A handheld extruder for welding PE and PP draws in plastic rod, melts it and presses it out. One turning part does all three. Distances run forward from the end face of the drive shaft.

- Drive: square socket, 13 mm across flats, corner radius 3.2, 20 deep; 400 rpm, anticlockwise seen from behind, 22 Nm, 33 Nm at peak. The shaft's end face takes the thrust.
- Rod, 4 or 5 mm, arrives from either side at 70 mm. A sleeve of Ø18.1 takes it in one of two lengthwise grooves, which grow shallower and press it inward as far as 110; a ridge in each stops it twisting.
- Barrel: its opening narrows from Ø20.8 at 115 to Ø18 at 123, and stays Ø18 to 353. A funnel then leads to Ø8 at 361. Heaters start at about 130.
- Output: at least 5 kg/h from 5 mm rod and 3 kg/h from 4 mm.
- Melt pressure: up to 150 bar.
- Life: 1,000 hours.
- Quantity: 1,000 a year.

Output fixes the intake thread. With 14 mm lead, 400 rpm draws 5.6 m/min: 6.3 kg/h of 5 mm rod or 4.0 of 4 mm, before slip. It has two starts and a Ø13 root.

From 118 mm on, a single channel of 18 mm lead takes over. It is 3.4 mm deep at first, for loose pieces, and grows shallower from about 188 to 289 mm, down to 1.2 mm, which compacts and evens the melt. The Ø17.8 outside clears the barrel by 0.1 mm. A cone ends the screw inside the funnel.

The weakest section is the Ø11 root: 33 Nm gives 126 MPa of shear. The square shank, 12.88 mm, stops 1 mm short of the socket's floor, so thrust passes through the shoulder.

31CrMoV9 is nitrided last, against wear; that distorts a part 375 mm long less than quenching would. The bar is ground while still stiff, then the channels are milled. I estimate four hours for them; whirling would be far quicker.

The part in FreeCAD (millimetres):

```python
"""Extruder screw. Square shank, and a two-start intake thread that runs out into one channel over the feed, compression and metering zones.

z runs forward from the shank's rear end, 19 mm behind the end face of the drive shaft.
Values named _X count from the rear of the tool; that end face is at 386.
"""

import FreeCAD as App
import Part
from FreeCAD import Vector
from math import cos, radians, tan

RELIEF = 0.4
CENTRE_HOLE = 3
SOCKET_FLATS = 13
SOCKET_DEPTH = 20
SHAFT_END_X = 386
SHANK_D, SHANK_FLATS = 14.8, SOCKET_FLATS - 0.12
BORE, FLIGHT_PLAY, FEED_ROOT, METER_ROOT, MELT_LEAD = 18, 0.2, 11, 15.4, 18
INTAKE_ROOT, INTAKE_LEAD, INTAKE_TURNS = 13, 14, 4
INTAKE_CHANNEL, MELT_CHANNEL = (3.2, 60, 2.7), (14, 30, 4)  # width of the floor, angle between the flanks, and their height
SHANK_X, INTAKE_X, FLIGHT_X, SCREW_TIP_X = SHAFT_END_X - SOCKET_DEPTH + 1, 444, 504, 742
COMPRESSION_X, METERING_X = 565, 675


def outline(points):
    """Closed wire through points of (x, z)."""
    return Part.makePolygon([Vector(x, 0, z) for x, z in [*points, points[0]]])


def turned(profile):
    """Revolves a profile of (diameter, z) about z; it is closed along the axis."""
    section = outline([(0, profile[0][1]), *((d / 2, z) for d, z in profile if d), (0, profile[-1][1])])
    return Part.Face(section).revolve(Vector(0, 0, 0), Vector(0, 0, 1), 360)


def lean(height, draft):
    """How far a drafted wall leans over its height."""
    return height * tan(radians(draft))


def centre_hole(z, way):
    return turned([(CENTRE_HOLE, z), (0, z + way * CENTRE_HOLE * cos(radians(30)))])


def channel_turn(root, lead, floor, flanks, height):
    """One right-hand turn of a channel."""
    top = floor / 2 + lean(height, flanks / 2)
    section = outline([(root / 2, -floor / 2), (root / 2 + height, -top), (root / 2 + height, top), (root / 2, floor / 2)])
    helix = Part.Wire(Part.makeHelix(lead, lead, BORE / 2).Edges)
    sweep = Part.BRepOffsetAPI.MakePipeShell(helix)
    sweep.setBiNormalMode(Vector(0, 0, 1))  # keeps the section upright and radial
    sweep.add(section)
    sweep.build()
    sweep.makeSolid()
    return sweep.shape()


def placed(shape, z, angle):
    return shape.transformed(App.Placement(Vector(0, 0, z), App.Rotation(Vector(0, 0, 1), angle)).toMatrix())


SCREW_D, INTAKE_ANGLE, FLIGHT_ANGLE = BORE - FLIGHT_PLAY, 40, 20  # where the channels begin
SCREW_SHOULDER, INTAKE_START, FLIGHT_START, SCREW_END = (x - SHANK_X for x in (SHAFT_END_X, INTAKE_X, FLIGHT_X, SCREW_TIP_X))
SCREW_SHANK = [(SHANK_D - 2, 0), (SHANK_D, 1), (SHANK_D, SCREW_SHOULDER)]
SCREW_CORE = [(FEED_ROOT - RELIEF, COMPRESSION_X - SHANK_X), (METER_ROOT, METERING_X - SHANK_X), (METER_ROOT, SCREW_END + 2 * MELT_LEAD)]
SCREW_TIP = [(SCREW_D, SCREW_END - 9), (3, SCREW_END)]

turn = channel_turn(FEED_ROOT, MELT_LEAD, *MELT_CHANNEL)
intake = channel_turn(INTAKE_ROOT, INTAKE_LEAD, *INTAKE_CHANNEL)
core = turned(SCREW_CORE)

square = Part.makeBox(SHANK_FLATS, SHANK_FLATS, SCREW_SHOULDER, Vector(-SHANK_FLATS / 2, -SHANK_FLATS / 2, 0))
part = turned(SCREW_SHANK).common(square)
part = part.cut(centre_hole(0, 1))
part = part.fuse(turned([(SCREW_D, SCREW_SHOULDER), *SCREW_TIP])).removeSplitter()
for k in range(2 * INTAKE_TURNS):
    part = part.cut(placed(intake, INTAKE_START + k * INTAKE_LEAD / 2, INTAKE_ANGLE))
for z in range(FLIGHT_START, SCREW_END + MELT_LEAD // 2, MELT_LEAD):
    channel = placed(turn, z, FLIGHT_ANGLE).cut(core)
    part = part.cut(channel)

result = part
Part.show(result)
```
